A rotary encoder and a slip ring sit on a small plate above a belt pulley in a camera's pan drive. Three of these parts carry that plate.

- The base sheet and the carried plate are each 3 mm thick with 4.5 mm holes. Their facing surfaces are 68 mm apart.
- A belt runs past, no nearer than 10 mm to any part's centreline.
- Load: under 2 N of weight on all three, and 10 N sideways on any one when a technician leans on the plate.
- The plate comes off for service while the base stays.
- Under a cover, but damp. Thirty a year.

This is a spacer with a thread in each end, so I saw it a little too long from round bar, then face, drill and tap each end in a lathe. Separate threads let the plate come off without loosening the foot.

Standard 9.525 mm bar leaves at least 5 mm to the belt and 2.8 mm of metal round an M4 thread. Stiffness is sufficient too: 10 N at the top of a single pillar bends it by 10 × 68³ / (3 × 69,000 × 404) = 0.04 mm.

The threads are 11 mm deep. A 10 mm screw through a 3 mm sheet engages about 7 mm and does not bottom. 6061 is ample for this load. The length of 68 mm is the one size that matters, since all three must match or the encoder sits askew. A saw alone leaves the ends some tenths out and not square, so all three are faced to length against the same stop, to match within 0.05 mm.

The model, in OpenSCAD:

```openscad
// Spider pillar.

$fn = 96;

eps = 0.6;

PITCH = 0.7;  // M4

PILLAR_D = 9.525;
PILLAR_H = 68;

THREAD = 4;
THREAD_DEPTH = 11;
DRILL_D = THREAD - PITCH;
DRILL_DEPTH = THREAD_DEPTH + 3 * PITCH;

// Blind tapped hole, going up from the origin
module tapped() {
    translate([0, 0, -eps]) {
        cylinder(d = DRILL_D, h = DRILL_DEPTH + eps);
        cylinder(d = THREAD, h = THREAD_DEPTH + eps);
    }
}

difference() {
    cylinder(d = PILLAR_D, h = PILLAR_H);
    tapped();
    translate([0, 0, PILLAR_H]) mirror([0, 0, 1]) tapped();
}
```
